- Winds one lifting wire of a back-worn winch. Four sit side by side on one shaft, within 50 mm.
- Shaft: 12 mm square steel.
- Wire: 1.5 mm stainless rope. Travel is 1,050 mm, and two turns must stay on when it's paid out.
- The wire's end nipple passes a 4.5 mm hole but not a 2 mm one. A dealer must be able to change the wire with the drum on its shaft.
- The housing round the drums is 45 mm across.
- A spring finger 8 mm wide lies on the winding.
- Load: 98 N in use; in a snag 560 N on one wire, with 9.4 N m from the shaft.
- Damp, no lubrication. 400 a year.

The shaft gives each drum 12.5 mm of width, too little for the whole wire in one layer. I wind two layers of six turns on a 32 mm core. At a mean diameter of 35 mm, twelve turns hold 1,319 mm, so about two and a half remain at full travel.

The groove is 9.5 mm wide: six turns take 9, and 0.5 is left for a wire at its largest. It also admits the spring finger. Cheeks of 1.5 mm rise to 44 mm across, 3 mm above the full winding and 0.5 mm from the housing, which is less than a wire's thickness.

Acetal is light and doesn't mind damp. The broached square takes a snag at 3 x 9,400 / (12² x 12.5) = 16 MPa, well within it.

A stepped hole crosses the drum 10 mm from its axis, 4.5 mm wide and then 2. A new wire is drawn through until its nipple seats, with no screw to work loose.

The part in CadQuery (millimetres):

```python
"""Drum."""

import cadquery as cq

LEAD = 0.4  # lead-in of bores and shaft ends
DRUM_CORE = 32
DRUM_RIM = 44
DRUM_W = 12.5
DRUM_CHEEK = 1.5
DRUM_SQUARE = 12

DRUM_BORE, NIPPLE_R, NIPPLE_HOLE = DRUM_SQUARE + 0.1, 10, 4.5


def make_drum():
    """With the cover off, a new wire is drawn through the stepped hole until its nipple seats; two turns stay on when it is paid out."""
    drum = (
        cq.Workplane("XY")
        .circle(DRUM_RIM / 2)
        .circle(DRUM_BORE / 2)
        .extrude(DRUM_W)
        .edges("%CIRCLE")
        .chamfer(LEAD)
    )
    groove = (
        cq.Workplane("XY", origin=(0, 0, DRUM_CHEEK))
        .circle(DRUM_RIM)
        .circle(DRUM_CORE / 2)
        .extrude(DRUM_W - 2 * DRUM_CHEEK)
    )
    square = cq.Workplane("XY").rect(DRUM_BORE, DRUM_BORE).extrude(DRUM_W)
    nipple_seat = (
        cq.Workplane("XY", origin=(0, NIPPLE_R, DRUM_W / 2))
        .polyline([(-DRUM_RIM, 0), (-DRUM_RIM, NIPPLE_HOLE / 2), (0, NIPPLE_HOLE / 2), (0.3 * NIPPLE_HOLE, 0)])
        .close()
        .revolve(360, (0, 0), (1, 0))
    )
    wire_hole = cq.Workplane("YZ", origin=(0, NIPPLE_R, DRUM_W / 2)).circle(2 / 2).extrude(DRUM_RIM)
    return drum.cut(groove).cut(square).cut(nipple_seat).cut(wire_hole)


result = make_drum()
```
